A servo's last gear and its output shaft, in one part. Datum: underside of the lower bearing, on the axis, z up; mm.
- Lower bearing 6 x 10 x 2.5, z 0 to 2.5. Its inner ring (7.1 outside) is fixed on a post; the gear turns on the outer ring.
- Upper bearing: bore 6, width 2.5, underside z 7.9, held in the cover. Shaft float 0.2.
- Driving pinion: 15 teeth, module 0.4, 20°, shifted outward by 0.1 module, at 11.22 centres, z 1.55 to 5.35. Above it a wheel 15.4 across, on the same axis.
- Horn: 25-tooth spline, 5.9/5.35 across, 3.3 long, top z 16.1; M3 screw.
- Sensor blade, nylon, 3.5 x 1.6, tip z 4.9: no play.
- Stop pin 2 x 4 on radius 6, in line with the blade, top z 6.9; 212 N.
- Stall 1.27 N m, with 127 N sideways at the top.
- 200,000 a year.

The ratio and room give 41 teeth, 17.1 across the tips. They carry 1,270/8.2 = 155 N, or 155/(3.35 x 0.4 x 0.39) = 297 MPa. Brass yields near 310, so the root notches just give at a stall. That is accepted for brass's quick turning, hobbing and broaching.

The lower bearing sits inside the gear, in a 10.01 seat within a 12 mm collar, which saves its height. A relief above it clears the inner ring.

The wheel above comes within 3.5 of the axis, so the shaft is 6.5 there. It steps to 5.99 for the upper bearing at z 7.7, which gives the 0.2 float. A 5.3 neck, below the spline's root, lets the broach run out.

The blade's slot is 1.56 wide, 0.04 tight, so the sensor has no play. The stop pin's hole is 1.98 across and 2 deep, and its full width ends above the bearing seat. The M3 thread is 5 deep.

CAD program (CadQuery, mm):

```python
"""Output gear. Origin: the collar's underside. The stop pin stands on +x."""

from math import acos, cos, pi, radians, sin, tan
import cadquery as cq


class Teeth:
    """Involute spur teeth."""

    def __init__(self, module, count, shift=0, backlash=0, pressure_angle=20):
        self.module = module
        self.count = count
        self.shift = shift
        self.backlash = backlash
        self.pressure_angle = pressure_angle

    @property
    def pitch_d(self):
        return self.module * self.count

    @property
    def tip_d(self):
        return self.module * (self.count + 2 + 2 * self.shift)

    @property
    def root_d(self):
        return self.module * (self.count - 2.5 + 2 * self.shift)


OUTPUT_TEETH = Teeth(0.4, 41, -0.1)
SPLINE_D, SPLINE_ROOT_D, SPLINE_COUNT = 5.9, 5.35, 25  # 25T horn spline
SPLINE_VEE, SPLINE_ROOT_W = 100, 0.04  # the angle of a groove, and the flat at its root
END_FLOAT = 0.2
STOP_PRESS = 0.02
SLIP = 0.01
BREAK = 0.1  # chamfer on small turned edges
BEARING_BORE, BEARING_D, BEARING_W = 6, 10, 2.5
LOWER_BEARING_H, UPPER_BEARING_H = 1.7, 9.6
RELIEF_D, RELIEF_DEPTH = 8.8, 0.3  # clears the inner ring
COLLAR_D, COLLAR_L, OUTPUT_FACE, TOOTH_CHAMFER, OUTPUT_TOP_H = 12, 1.5, 3.4, 0.25, 17.8
SHAFT_SHOULDER_D, SPLINE_L, SPLINE_CHAMFER, NECK_D, NECK_L = 6.5, 3.3, 0.3, 5.3, 1.0
HORN_SCREW_D, HORN_SINK_D = 3, 3.8
HORN_THREAD_L, HORN_DRILL_D, HORN_DRILL_L, DRILL_POINT = 5, 2.5, 6.5, 118
SLOT_L, STOP_PIN_D, STOP_PIN_R = 4.9, 2, 6
SLOT_DEPTH = 2.4
STOP_PIN_DEPTH = 2
OUTPUT_L = OUTPUT_TOP_H - LOWER_BEARING_H
GEAR_SEAT_D, SHAFT_SEAT_D = BEARING_D + SLIP, BEARING_BORE - SLIP  # H7 and g6
SHAFT_SHOULDER_Z = UPPER_BEARING_H - END_FLOAT - LOWER_BEARING_H
STOP_HOLE_D = STOP_PIN_D - STOP_PRESS
POT_BLADE_T = 1.6
BLADE_PRESS = 0.04  # interference of the nylon blade in the output gear's slot
SLOT_W = POT_BLADE_T - BLADE_PRESS


def level(z):
    return cq.Workplane("XY", origin=(0, 0, z))


def polar(r, angle):
    return r * cos(angle), r * sin(angle)


def tooth_outline(teeth, z):
    """A gear's section, with one tooth on +x."""
    alpha = radians(teeth.pressure_angle)
    base, root, tip = teeth.pitch_d / 2 * cos(alpha), teeth.root_d / 2, teeth.tip_d / 2
    thickness = teeth.module * (pi / 2 + 2 * teeth.shift * tan(alpha)) - teeth.backlash

    def half_angle(r):
        roll = acos(min(base / r, 1))
        return thickness / teeth.pitch_d + tan(alpha) - alpha - tan(roll) + roll

    foot, step = max(base, root), 2 * pi / teeth.count
    middle = (foot + tip) / 2
    outline = level(z).moveTo(*polar(root, -half_angle(foot)))
    for at in (k * step for k in range(teeth.count)):
        if foot > root:
            outline = outline.lineTo(*polar(foot, at - half_angle(foot)))
        outline = (
            outline
            .threePointArc(polar(middle, at - half_angle(middle)), polar(tip, at - half_angle(tip)))
            .threePointArc(polar(tip, at), polar(tip, at + half_angle(tip)))
            .threePointArc(polar(middle, at + half_angle(middle)), polar(foot, at + half_angle(foot)))
        )
        if foot > root:
            outline = outline.lineTo(*polar(root, at + half_angle(foot)))
        outline = outline.threePointArc(polar(root, at + step / 2), polar(root, at + step - half_angle(foot)))
    return outline.close()


def spline_groove():
    """The corners of the spline's groove on +x, from crest to crest."""
    root, tip = SPLINE_ROOT_D / 2, SPLINE_D / 2
    mouth = SPLINE_ROOT_W / 2 + (tip - root) * tan(radians(SPLINE_VEE / 2))
    return [(tip, -mouth), (root, -SPLINE_ROOT_W / 2), (root, SPLINE_ROOT_W / 2), (tip, mouth)]


gear_top, tip_r = COLLAR_L + OUTPUT_FACE, OUTPUT_TEETH.tip_d / 2
spline_foot, floor = OUTPUT_L - SPLINE_L, BEARING_W + RELIEF_DEPTH

tooth_chamfers = (
    cq.Workplane("XZ")
    .pushPoints([(tip_r, COLLAR_L), (tip_r, gear_top)])
    .polygon(4, 2 * TOOTH_CHAMFER)
    .revolve(360, (0, 0, 0), (0, 1, 0))
)
gear = (
    level(0).circle(COLLAR_D / 2).extrude(COLLAR_L)
    .union(tooth_outline(OUTPUT_TEETH, COLLAR_L).extrude(OUTPUT_FACE))
    .cut(tooth_chamfers)
)

# Shaft: shoulder, seat of the upper bearing MR106, neck and 25T spline
shaft = (
    level(gear_top).circle(SHAFT_SHOULDER_D / 2).extrude(SHAFT_SHOULDER_Z - gear_top)
    .faces(">Z").workplane().circle(SHAFT_SEAT_D / 2).extrude(spline_foot - NECK_L - SHAFT_SHOULDER_Z)
    .faces(">Z").edges().chamfer(2 * BREAK)
    .faces(">Z").workplane().circle(NECK_D / 2).extrude(NECK_L)
    .faces(">Z").workplane().circle(SPLINE_D / 2).extrude(SPLINE_L)
    .faces(">Z").edges().chamfer(SPLINE_CHAMFER)
)
groove = level(spline_foot).polyline([(SPLINE_D, 0), *reversed(spline_groove())]).close().extrude(SPLINE_L).val()
grooves = level(0).polarArray(0, 0, 360, SPLINE_COUNT).eachpoint(lambda loc: groove.moved(loc))
gear = gear.union(shaft.cut(grooves))

# M3 for the horn screw
thread_r, drill_r, sink_r = HORN_SCREW_D / 2, HORN_DRILL_D / 2, HORN_SINK_D / 2
horn_hole = (
    cq.Workplane("XZ", origin=(0, 0, OUTPUT_L))
    .polyline([
        (0, 0),
        (0, -HORN_DRILL_L - drill_r / tan(radians(DRILL_POINT / 2))),
        (drill_r, -HORN_DRILL_L),
        (drill_r, -HORN_THREAD_L),
        (thread_r, -HORN_THREAD_L),
        (thread_r, thread_r - sink_r),
        (sink_r, 0),
    ])
    .close()
    .revolve(360, (0, 0, 0), (0, 1, 0))
)
gear = gear.cut(horn_hole)

# Seat of the lower bearing MR106, and the slot for the potentiometer's blade
gear = (
    gear.cut(level(0).circle(GEAR_SEAT_D / 2).extrude(BEARING_W))
    .faces("<Z").edges(cq.selectors.RadiusNthSelector(0)).chamfer(2 * BREAK)
    .cut(level(0).circle(RELIEF_D / 2).extrude(floor))
    .cut(level(floor).slot2D(SLOT_L, SLOT_W).extrude(SLOT_DEPTH))
)

# Hole of the stop pin: its full width ends above the bearing, its drill point beside the seat
stop_hole = (
    cq.Workplane("XZ", origin=(STOP_PIN_R, 0, gear_top - STOP_PIN_DEPTH))
    .polyline([
        (0, -STOP_HOLE_D / 2 / tan(radians(DRILL_POINT / 2))),
        (STOP_HOLE_D / 2, 0),
        (STOP_HOLE_D / 2, STOP_PIN_DEPTH),
        (0, STOP_PIN_DEPTH),
    ])
    .close()
    .revolve(360, (0, 0, 0), (0, 1, 0))
)

result = gear.cut(stop_hole)
```
